The top plate of a small indoor tracked robot carries the buyer's electronics and 2 kg, and must survive a 150 N push in its middle while the floor holds the vehicle up 107.5 mm to each side of the centreline; 2,000 are needed a year. From the plate's centre, x forward and y left in mm, it sits on four 16 mm wide bracket legs with M4 screws at x = −40.5 and 34.5, y = ±59, and stays inboard of the tracks, which start at y = ±82. It takes a servo at (−45.2, 0), body 20 × 40.5 and screws on 10 × 49; a motor driver on a 37 square about (1.3, −32.2); a cell holder with screws 20 apart along x about (54, −15.2); a controller with screws at (−20.2, 2.6), (7.7, 2.6), (−25.3, 54.7) and (22.9, 53.4), all M3; and a way through for four 2.4 mm motor leads.

Bending across the middle decides the thickness. Half the push and payload is 85 N, and at 107.5 mm it gives 9,100 N mm. The servo window, the lead hole and two edge holes leave 107.5 mm of the 148 mm length, so 2 mm sheet sees 127 MPa. 6061-T6 yields at about 240. At 1.5 mm the stress would be 226 MPa. The sheet round the bracket screws is loaded locally and needs a test.

The plate is flat, with many holes and no bends, so laser cutting suits 2,000 a year and needs no die. It measures 148 × 136 mm, which holds every pattern and stays 14 mm inboard of the tracks.

The servo window is 20.5 × 41, a quarter of a millimetre clear all round. Servo, driver and cell-holder holes are 3.8 mm, to forgive the spread of bought modules; the controller's are 3.2. The bracket holes are 4.5. A 14 mm hole near the middle passes all four leads. Two larger openings, two spare 3.2 mm holes and groups of 3 mm holes along the edges complete the plate.

CAD program (FreeCAD, mm):

```python
"""Deck."""

import FreeCAD as App
import Part
from FreeCAD import Vector

LEFT, RIGHT = 1, -1
PLATE_T, PLATE_CORNER_R = 2, 1
DECK_L = 148
DECK_W = 136
EDGE_HOLE_D, EDGE_HOLE_INSET, EDGE_HOLE_PITCH, LEFT_GROUP_X = 3, 4.5, 5, 2
MODULE_HOLE_D = 3.8
SERVO_X, SERVO_WINDOW, SERVO_HOLES = -45.2, (20.5, 41), (10, 49)  # standard servo, 40.5 x 20
DRIVER_AT, DRIVER_HOLES = (1.3, -32.2), 37  # L298N module
CELL_HOLDER_AT, CELL_HOLDER_PITCH = (54, -15.2), 20  # holder for two 18650 cells
CONTROLLER_AT, CONTROLLER_HOLE_D = (-20.2, 2.6), 3.2
CONTROLLER_HOLES = [(0, 0), (27.9, 0), (-5.1, 52.1), (43.1, 50.8)]  # Arduino Uno R3
SPARE_HOLES = [(1.2, 20), (1.2, 47.9)]
DECK_OPENINGS = [((DRIVER_AT[0], -34), 19.5), ((-6.5, 0.5), 14), ((33.5, 35), 24)]  # place and diameter; the leads pass the second
SIDE_IN = 74.5  # the brackets' outer faces, from the centreline
M4_CLEAR = 4.5
BRACKET_XS = (-40.5, 34.5)
BRACKET_HOLE = 15.5
DECK_SCREW_Y = SIDE_IN - BRACKET_HOLE


def grid(centre, pitch_x, pitch_y, count_x, count_y):
    return [
        (centre[0] + (i - (count_x - 1) / 2) * pitch_x, centre[1] + (j - (count_y - 1) / 2) * pitch_y)
        for i in range(count_x)
        for j in range(count_y)
    ]


def holes(places, diameter):
    return [Part.makeCylinder(diameter / 2, PLATE_T + 2, Vector(x, y, -1)) for x, y in places]


hole_x, hole_y = DECK_L / 2 - EDGE_HOLE_INSET, DECK_W / 2 - EDGE_HOLE_INSET

deck = Part.makeBox(DECK_L, DECK_W, PLATE_T, Vector(-DECK_L / 2, -DECK_W / 2, 0))
deck = deck.makeFillet(PLATE_CORNER_R, [e for e in deck.Edges if e.BoundBox.ZLength > PLATE_T / 2])

window_x, window_y = SERVO_WINDOW
cuts = [Part.makeBox(window_x, window_y, PLATE_T + 2, Vector(SERVO_X - window_x / 2, -window_y / 2, -1))]
cuts += holes(grid((0, 0), 2 * hole_x, 2 * hole_y, 2, 2), EDGE_HOLE_D)
cuts += holes(grid((0, 0), 2 * hole_x, EDGE_HOLE_PITCH, 2, 3), EDGE_HOLE_D)
for centre in [(0, -hole_y), (LEFT_GROUP_X, hole_y)]:
    cuts += holes(grid(centre, EDGE_HOLE_PITCH, 0, 3, 1), EDGE_HOLE_D)
cuts += holes(grid((SERVO_X, 0), *SERVO_HOLES, 2, 2), MODULE_HOLE_D)
cuts += holes(grid(DRIVER_AT, DRIVER_HOLES, DRIVER_HOLES, 2, 2), MODULE_HOLE_D)
cuts += holes(grid(CELL_HOLDER_AT, CELL_HOLDER_PITCH, 0, 2, 1), MODULE_HOLE_D)
cuts += holes([(CONTROLLER_AT[0] + x, CONTROLLER_AT[1] + y) for x, y in CONTROLLER_HOLES], CONTROLLER_HOLE_D)
cuts += holes(SPARE_HOLES, CONTROLLER_HOLE_D)
cuts += holes([(x, side * DECK_SCREW_Y) for x in BRACKET_XS for side in (LEFT, RIGHT)], M4_CLEAR)
for place, diameter in DECK_OPENINGS:
    cuts += holes([place], diameter)

result = deck.cut(cuts)
Part.show(result)
```
